- A toy robot records speech with a small microphone behind its mouth, while up to five motors run in the same body. This part holds the microphone and keeps their rattle away from it.
- Microphone: 4 mm in diameter, 2 mm long. Sound enters at its front; two thin leads leave at its back.
- Seat: a blind round bore in the head's shell, 6 mm in diameter and 3 mm deep. Datum: the bore's floor, on its axis.
- A 2 mm sound hole leads forward from the centre of that floor.
- Sound must reach the microphone only through this hole, not from inside the head.
- Fitted from behind by hand. It must stay in place when the robot is dropped 0.85 m.
- Yearly need: 100,000.

Between a 4 mm microphone and a 6 mm bore there is 1 mm all round. The boot fills it with a 1.4 mm wall of natural rubber, squeezed by nearly 30%. That squeeze holds both parts without glue, seals against sound from inside the head, and leaves no hard path for vibration.

The pocket is 3.6 mm in diameter and 2 mm deep, so the microphone ends flush with the boot. The outside is 6.4 mm, tapered to 5.8 mm at the front so that a thumb can start it in the bore.

A 1 mm floor keeps the microphone's face off the shell. Its 2 mm hole continues the sound hole at the same width.

The boot is compression moulded, as the shape is a plain cup and soft rubber slips off the core of its pocket.

CAD program (build123d, mm):

```python
"""Microphone boot."""

import math
from build123d import *

def point(axis, uv, along):
    u, v = uv
    return Vector({"x": (along, u, v), "y": (u, along, v), "z": (u, v, along)}[axis])


def outline(corners, grow=0.0):
    """A closed line through corners (u, v) or (u, v, radius), offset outward by grow."""
    if sum(a[0] * b[1] - a[1] * b[0] for a, b in zip(corners, [*corners[1:], corners[0]])) < 0:
        corners = corners[::-1]
    spots, bends, edges = [Vector(c[0], c[1]) for c in corners], [], []
    for k, corner in enumerate(corners):
        u, v = (spots[k] - spots[k - 1]).normalized(), (spots[(k + 1) % len(spots)] - spots[k]).normalized()
        turn = math.atan2(u.cross(v).Z, u.dot(v))
        tip = spots[k] + Vector(u.Y + v.Y, -u.X - v.X) * (grow / (1 + u.dot(v)))
        r = max(corner[2] + (grow if turn > 0 else -grow), 0.2) if len(corner) > 2 and corner[2] else 0
        reach = r * math.tan(abs(turn) / 2)
        bends.append((tip - u * reach, tip + (v - u).normalized() * (r / math.cos(turn / 2) - r), tip + v * reach))
    for bend, following in zip(bends, bends[1:] + bends[:1]):
        if (bend[0] - bend[2]).length > 1e-6:
            edges.append(Edge.make_three_point_arc(*bend))
        edges.append(Edge.make_line(bend[2], following[0]))
    return Wire(edges)


def turned(axis, profile, uv=(0, 0)):
    """A round body from its profile of (radius, place along the axis[, corner radius])."""
    frame = Plane(point(axis, uv, 0), x_dir=point(axis, (1, 0), 0), z_dir=point(axis, (1, 0), 0).cross(point(axis, (0, 0), 1)))
    return Solid.revolve(Face(frame * outline(profile)), 360, Axis(frame.origin, frame.y_dir))


with BuildPart() as boot:
    add(turned("z", [(1, 0), (2.9, 0), (3.2, 0.6), (3.2, 3), (1.8, 3), (1.8, 1), (1, 1)]))

result = boot.part
```
